A granulator's rotor bearings come out sideways through round ports in two inner walls. In service each port must be closed round the bearing, to hold back noise and dust.

Datum: the rotor's axis and the outer face of the 3 mm wall.
- The port is 200 in diameter. Three M5 weld nuts sit behind the wall on a circle of 222, evenly spaced; the screws are M5 x 10.
- The bearing's cap has a rim 140 in diameter, its corner chamfered by 1, that ends 4 inside the datum face. The heads of its screws measure 135 across the outside and stand 2 beyond that face. A neck 106 in diameter runs on outward through the middle.
- The bearing unit may sit 1.5 off sideways along the axis; nothing may touch it.
- No gap over 8 mm may remain.
- To change a bearing, the closure is taken off from outside, on one side after the pulley.
- Quantity: 300 a year, two per machine.

This is a lid with a hole, and it carries nothing but itself. A flat ring of 2 mm DC01 is enough, laser-cut complete with its holes and then painted.

The bore follows from the cap's screws. Their heads reach through the plane of the ring and measure 135 across, so a bore of 146 passes them with 5.5 all round. The cap's 140 rim lies 4 mm behind the ring and 3 mm inside its bore. The rim's corner is chamfered by 1, so the gap between the two edges is √(4² + 4²) = 5.7 mm, and √(4² + 5.5²) = 6.8 mm if the bearing sits 1.5 mm further in, within the 8 allowed. The ring doesn't lap the rim: seen along the axis, a slit 3 mm wide stays open all round, and some noise and dust can pass straight through it. Nothing touches, even if the bearing sits 1.5 mm off.

Outside, the ring measures 240 and laps the wall by 20 all round. That leaves room for the screw circle of 222: the 5.5 mm holes have their centres 11 outside the port's edge and 9 inside the ring's. Three screws hold so light a ring flat, and they are quickly undone when a bearing is due.

The model, in OpenSCAD:

```openscad
// Bearing cover.

$fn = 192;

eps = 0.01;

CLEAR_5 = 5.5;  // ISO 273 clearance hole

SHEET = 2;
BOSS_D = 140;
BEARING_COVER_D = 240;
BEARING_COVER_BORE = BOSS_D + 6;
BEARING_COVER_HOLES_D = 222;
BEARING_COVER_HOLES = 3;

module bolt_circle(d, count, start = 0) {
    for (k = [0 : count - 1])
        rotate([0, 0, start + 360 * k / count])
            translate([d / 2, 0, 0])
                children();
}

module disc(d, bore) {
    difference() {
        circle(d = d);
        circle(d = bore);
    }
}

difference() {
    linear_extrude(height = SHEET)
        disc(BEARING_COVER_D, BEARING_COVER_BORE);

    bolt_circle(BEARING_COVER_HOLES_D, BEARING_COVER_HOLES, 60)
        translate([0, 0, -eps])
            cylinder(d = CLEAR_5, h = SHEET + 2 * eps);
}
```
